A small accessory mirror hangs on the lip of a car's door mirror, and this part grips that lip. Take the lip's edge and its inner face as datum. The lip is 2 to 4 mm thick and free for 12 mm in from its edge and 25 mm along it; behind its inner face there is only 1.5 mm of room. Two M5 x 8 set screws, 12.5 mm apart and 5.5 mm in from the edge, press on the lip's outer face with 150 N each, and this part must carry their threads and keep that force. A plastic arm, 22.8 mm wide, is moulded round its outer side between 7 and 10.2 mm above the datum face and must not pull off. The space below 7 mm stays open for the lip. It lives outdoors with road salt, and 100,000 are needed a year.

The force runs in a loop from the screws round to the back of the lip, so I bend one U from strip. The 1.5 mm gap caps the thickness. At 1.2 mm, 300 N acting 6.1 mm from the web's middle gives 347 MPa of bending over a 22 mm length; 1.0 mm would reach about 500. Quarter-hard 301 stainless yields at 515 MPa and resists the salt, though it may stain.

At this volume a progressive die does everything. It draws a 6.2 mm collar at each screw hole and threads it with a forming tap, which gives 2.2 mm of thread where flat sheet has 1.2. The collars end level with the arm's underside, so the throat stays clear for 7 mm.

The upper leg narrows to 20.8 mm just past the bend, which leaves 1 mm of plastic at each side. A 2.5 mm hole between the collars lets the plastic flow through and lock. Bends have an inside radius of one thickness, and the legs' free corners are rounded to 2 mm.

CAD program (FreeCAD, mm):

```python
"""Clip. x runs along the lip from the clip's middle, y inward from the web's outer face, z outward from the collars' ends.

The lip's edge is at y = 1.2 and its inner face at z = -7.
"""

import FreeCAD as App
import Part
from FreeCAD import Vector

SCREW_D = 5
SCREW_SPACING = 12.5
SCREW_Y = 6.7
SCREW_XY = [(side * SCREW_SPACING / 2, SCREW_Y) for side in (-1, 1)]
SHEET = 1.2
CLIP_LENGTH = 22
CLIP_HEIGHT = 10.4
LOWER_LEG = 12
UPPER_LEG = 11.5
UPPER_WIDTH, SHOULDER = 20.8, 2.5  # the upper leg narrows at this depth to lie inside the plastic arm
BEND_R = SHEET  # the tightest bend in stainless
LEG_CORNER_R = 2
COLLAR_D = SCREW_D + SHEET  # drawn from the upper leg and tapped
UNDER_LEG = 1  # height of the collars, and of the plastic round them
KEY_HOLE_D = 2.5  # the arm's plastic flows through it
CLIP_TOP = UNDER_LEG + SHEET
CLIP_BOTTOM = CLIP_TOP - CLIP_HEIGHT
ANVIL = CLIP_BOTTOM + SHEET  # the face that the screws press the lip onto

X_AXIS = Vector(1, 0, 0)
Z_AXIS = Vector(0, 0, 1)


def edges_along(shape, axis):
    return [edge for edge in shape.Edges if abs(edge.tangentAt(edge.FirstParameter).dot(axis)) > 0.9999]


profile = [(0, CLIP_BOTTOM), (LOWER_LEG, CLIP_BOTTOM), (LOWER_LEG, ANVIL), (SHEET, ANVIL), (SHEET, UNDER_LEG),
           (UPPER_LEG, UNDER_LEG), (UPPER_LEG, CLIP_TOP), (0, CLIP_TOP), (0, CLIP_BOTTOM)]
wire = Part.makePolygon([Vector(-CLIP_LENGTH / 2, y, z) for y, z in profile])
clip = Part.Face(wire).extrude(Vector(CLIP_LENGTH, 0, 0))
inner_bends = [edge for edge in edges_along(clip, X_AXIS) if abs(edge.CenterOfMass.y - SHEET) < 1e-4]
clip = clip.makeFillet(BEND_R, inner_bends)
outer_bends = [edge for edge in edges_along(clip, X_AXIS) if abs(edge.CenterOfMass.y) < 1e-4]
clip = clip.makeFillet(BEND_R + SHEET, outer_bends)

side_strips = [
    Part.makeBox((CLIP_LENGTH - UPPER_WIDTH) / 2, UPPER_LEG, SHEET, Vector(x, SHOULDER, UNDER_LEG))
    for x in (-CLIP_LENGTH / 2, UPPER_WIDTH / 2)
]
clip = clip.cut(side_strips)
leg_corners = [edge for edge in edges_along(clip, Z_AXIS) if edge.CenterOfMass.y > SCREW_Y]
clip = clip.makeFillet(LEG_CORNER_R, leg_corners)

# Tapped collars, and the key hole between them
collars = [Part.makeCylinder(COLLAR_D / 2, UNDER_LEG, Vector(x, y, 0)) for x, y in SCREW_XY]
screw_holes = [Part.makeCylinder(SCREW_D / 2, CLIP_TOP, Vector(x, y, 0)) for x, y in SCREW_XY]
key_hole = Part.makeCylinder(KEY_HOLE_D / 2, CLIP_TOP, Vector(0, SCREW_Y, 0))

result = clip.fuse(collars).cut(screw_holes + [key_hole]).removeSplitter()
Part.show(result)
```
